Design the ring that holds an oil sight glass on the outside of a pump's cover. The glass is a disc 80 mm across and 6 mm thick. It sits between two rubber gaskets, each 80.5 mm outside, 70 mm inside and 2 mm thick, which seal properly when squeezed to 1.6 mm. The glass must not crack if a fitter overtightens the screws.

The cover is flat and 14 mm thick. Centred on the glass it has a 70 mm hole and, on a 45.5 mm radius at 45°, four 5.5 mm holes through which M5 x 25 screws come from the oil side, each with a copper sealing washer 1 mm thick under its head. Keep the full 70 mm view.

Oil at up to 80 °C wets the inside, at almost no pressure. The outside stands in a workshop at 5 to 40 °C. Annual quantity is 400.

The glass is protected by the depth of its pocket. Glass and gaskets measure 6 + 2 x 2 = 10 mm free, and the pocket is 9.2 mm deep. The ring therefore lands on the cover when each gasket is down to 1.6 mm, and further tightening loads metal, not glass.

The pocket is 81 mm across, which leaves the glass 0.5 mm all round. In front of it the bore narrows to 70 mm, so a lip 5.5 mm wide holds the gasket and the full view remains.

The M5 threads are cut from behind, 13 mm deep, enough for two diameters of screw in aluminium. With the drill's point the holes reach 16.7 mm. At 20 mm thick the ring keeps 3.3 mm in front of them, so oil that creeps along a thread can't come out at the face. The holes lie outside the gaskets, so it is the copper washers that keep oil from creeping out between ring and cover. The 102 mm outside leaves 3 mm of wall outside each thread.

It is turned from aluminium 6061-T6 tube, which wastes little in the bore.

The model, in build123d:

```python
"""Bezel."""

from math import cos, radians, sin
from build123d import *

BREAK = 0.5
BEZEL_D = 102
BEZEL_BORE = 70
BEZEL_T = 20
GLASS_D = 80
GLASS_T = 6
GLASS_GAP = 1.6
BEZEL_SCREW_R = 45.5
BEZEL_TAP = 13
PITCH = {4: 0.7, 5: 0.8, 6: 1, 8: 1.25, 10: 1.5, 12: 1.75, 16: 2}
DOWN = (0, 0, -1)
RIGHT = (1, 0, 0)
CUT = Mode.SUBTRACT


def polar(r, angle, centre=(0, 0)):
    return centre[0] + r * cos(radians(angle)), centre[1] + r * sin(radians(angle))


def circle_of(r, count, start=45, centre=(0, 0)):
    return [polar(r, start + k * 360 / count, centre) for k in range(count)]


def facing(point, way):
    """A place whose z points that way."""
    return Plane(point, x_dir=(0, way[0], 0) if way[0] else RIGHT, z_dir=way).location


def on_face(place, points, z=0):
    return [place * Pos(x, y, z) for x, y in points]


UNDERSIDE = facing((0, 0, 0), DOWN)
BEZEL_SCREWS = circle_of(BEZEL_SCREW_R, 4)


def outline(points, plane=Plane.XY, radius=0):
    """A closed outline on a plane. A third number on a point rounds that corner, and radius rounds them all."""
    with BuildSketch(plane) as sketch:
        with BuildLine():
            Polyline(*(point[:2] for point in points), close=True)
        make_face()
        if radius:
            fillet(sketch.vertices(), radius)
        for x, y, r in (point for point in points if len(point) == 3):
            fillet(sketch.vertices().sort_by_distance((x, y, 0))[0], r)
    return sketch.sketch


def turned(section, axis=Axis.Z, mode=Mode.ADD):
    """Revolves a half section, given as radius and length, that is filled in to the axis."""
    closed = [(0, section[0][1]), *section, (0, section[-1][1])]
    revolve(outline(closed, Plane.XZ if axis == Axis.Z else Plane.XY), axis, mode=mode)


def sink(places, profile):
    """Cuts a round hole of that half section at each place."""
    with BuildPart() as tool:
        revolve(outline([(0, profile[0][1]), *profile], Plane.XZ), Axis.Z)
    with Locations(*places):
        add(tool.part, mode=CUT)


def tap(places, d, depth, pitch=None):
    """A blind thread, drilled three pitches deeper."""
    pitch = pitch or PITCH[d]
    core, floor = (d - pitch) / 2, -depth - 3 * pitch
    sink(places, [(d / 2, 0), (d / 2, -depth), (core, -depth), (core, floor), (0, floor - 0.6 * core)])


def barrel(d, start, end, first=0, last=0):
    """Half section of a plain round, with a chamfer at either end."""
    r = d / 2
    return ([(r - first, start)] if first else []) + [(r, start + abs(first)), (r, end - abs(last))] + ([(r - last, end)] if last else [])


def bezel_inside():
    room, depth = GLASS_D / 2 + 0.5, GLASS_T + 2 * GLASS_GAP
    return [(room, 0), (room, depth), *barrel(BEZEL_BORE, depth, BEZEL_T, last=-BREAK)]


with BuildPart() as bezel:
    turned(barrel(BEZEL_D, 0, BEZEL_T, last=BREAK))
    turned(bezel_inside(), mode=CUT)
    tap(on_face(UNDERSIDE, BEZEL_SCREWS), 5, BEZEL_TAP)  # screwed from inside the cover

result = bezel.part
```
